Six hydraulic hoses pass the outer end of a forklift attachment's cross beam, and a clamp holds them there. We need the piece that carries this clamp.

Take the clamp's centre as datum. Its plastic shells are 179 mm long and 30 mm wide, 30 mm thick as a pair, under a 3 mm cover. Three M6 × 40 bolts pass through at −60, 0 and +60 mm along its length. The beam's end is a flat steel plate, 140 mm wide and 190 mm high, whose centre lies 45 mm behind the datum and 55 mm above it. The clamp therefore reaches past the plate's front edge, and one bolt falls outside it.

A snagged hose may pull outward with 500 N at that bolt. It works outdoors. We build 40 a year.

The clamp fixes the outline: 179 × 30 mm with three M6 threads at 60 mm pitch. What I choose is the thickness. The bolts are 40 mm long and use 33 mm in shells and cover, so 7 mm are left for the thread. An 8 mm plate takes all of it and the bolts don't bottom on the beam's end.

The front bolt stands 35 mm off the supporting plate. With 500 N there the strip sees 17.5 Nm on a section of 30 × 8 mm, or 55 MPa, so it needs no rib. It is S355, laser cut, drilled and tapped, then welded to the beam's end and painted with it.

CAD program (CadQuery, mm):

```python
"""Strip base."""

import cadquery as cq

M6 = {"d": 6, "pitch": 1, "core": 5, "clear": 6.6}
line_pitch = 30
clamp_w = 30
clamp_gap = 1
base_t = 8


def row(count, pitch):
    """Places at an even pitch about zero."""
    return [(k - (count - 1) / 2) * pitch for k in range(count)]


CLAMP_SCREWS = {2: [0], 3: row(2, line_pitch), 6: row(3, 2 * line_pitch)}
lines = 6
thickness = base_t
hole_d = M6["d"]

result = (
    cq.Workplane("XY")
    .box(lines * line_pitch - clamp_gap, clamp_w, thickness)
    .faces(">Z")
    .workplane(origin=(0, 0, 0))
    .pushPoints([(x, 0) for x in CLAMP_SCREWS[lines]])
    .hole(hole_d)
)
```
